A "ready" light on a baker's lid needs a green window that the user can see from above and wipe clean. Datum: the lid's centre line (y = 0) and the panel's underside; mm.

- The panel is 3 thick. Its opening is an arc-shaped slot 9.8 wide, centred on radius 82.5, with end centres at ±11°.
- A red window fills the +y half of the slot; this one fills the −y half. Light must not spill visibly from one to the other.
- The lamp is at x 82, y −10. It is 5 across, and its tip stands 1.5 above the panel's underside.
- It goes in from below. A round cup, 12.4 outside and 9.6 inside, then presses up round the lamp, with its rim 1.5 below the underside.
- Warm, steamy air; 100,000 a year.

Polycarbonate in a translucent green passes the light and stands the warmth. The lens is injection moulded and gated at its hidden flange.

The body is 9.4 mm wide, 0.2 mm clear on each side of the slot, and stands 0.8 mm above the panel with a 1 mm rounded edge. Below, a flange 12.8 mm wide can't pass the slot. It is 1.5 mm thick, exactly the space between panel and cup, so the cup holds the lens without glue or screws.

The inside is hollowed to a 1.5 mm skin. The lamp needs this: its tip enters the hollow and stays 0.8 mm below the top. An end wall closes the hollow toward the red window and dims stray light. That end stands about 0.1 mm back from the centre line, so the two windows don't jam.

CAD program (OpenSCAD, mm):

```openscad
// Green lens.

$fn = 96;

WALL = 3;
LENS_R = 82.5;
LENS_W = 9.4;
LENS_ARC = 11;
LENS_T = 1.5;
LENS_H = WALL + 0.8;

eps = 0.01;

// Outer side of the bar's section, from the bottom up, measured from its
// centreline. "below" carries the side on past the bottom.
function side(width, height, z, taper, fillet, below) =
    let (
        bottom = width / 2,
        top = bottom - height * tan(taper),
        center = top - fillet * tan(45 - taper / 2),
        steps = 24
    )
    concat(
        [[bottom + below * tan(taper), z - below]],
        fillet > 0
            ? [for (i = [0:steps])
                let (a = taper + (90 - taper) * i / steps)
                [center + fillet * cos(a), z + height - fillet + fillet * sin(a)]]
            : [[top, z + height]]
    );

// Curved bar about the Z axis, with a round tip at -LENS_ARC.
module lens_body(width, height, z = 0, taper = 0, fillet = 0, below = 0) {
    right = side(width, height, z, taper, fillet, below);
    left = [for (i = [len(right) - 1:-1:0]) [-right[i].x, right[i].y]];

    rotate([0, 0, -LENS_ARC]) {
        // bar
        rotate_extrude(angle = 2 * LENS_ARC, $fn = 720)
            translate([LENS_R, 0])
                polygon(concat(right, left));

        // tip
        translate([LENS_R, 0, 0])
            rotate_extrude()
                polygon(concat([[0, z - below]], right, [[0, z + height]]));
    }
}

// the end faces lean 1 degree off vertical
tilt = 1;
normal = [0, cos(tilt), sin(tilt)];

// Block that removes everything past the leaning end face.
module end_trim(origin) {
    translate(origin)
        rotate([tilt, 0, 0])
            translate([-100, 0, -10])
                cube([200, 20, 20]);
}

module hollow() {
    difference() {
        lens_body(LENS_W - 2 * LENS_T, LENS_H, z = -LENS_T, taper = 1, below = eps);
        end_trim([0, -LENS_T, -LENS_T]);
    }
}

module flange() {
    lens_body(LENS_W + 3.4, LENS_T, z = -LENS_T);
}

difference() {
    union() {
        lens_body(LENS_W, LENS_H, taper = 1, fillet = 1, below = eps);
        flange();
    }
    end_trim(normal * -0.1);
    hollow();
}
```
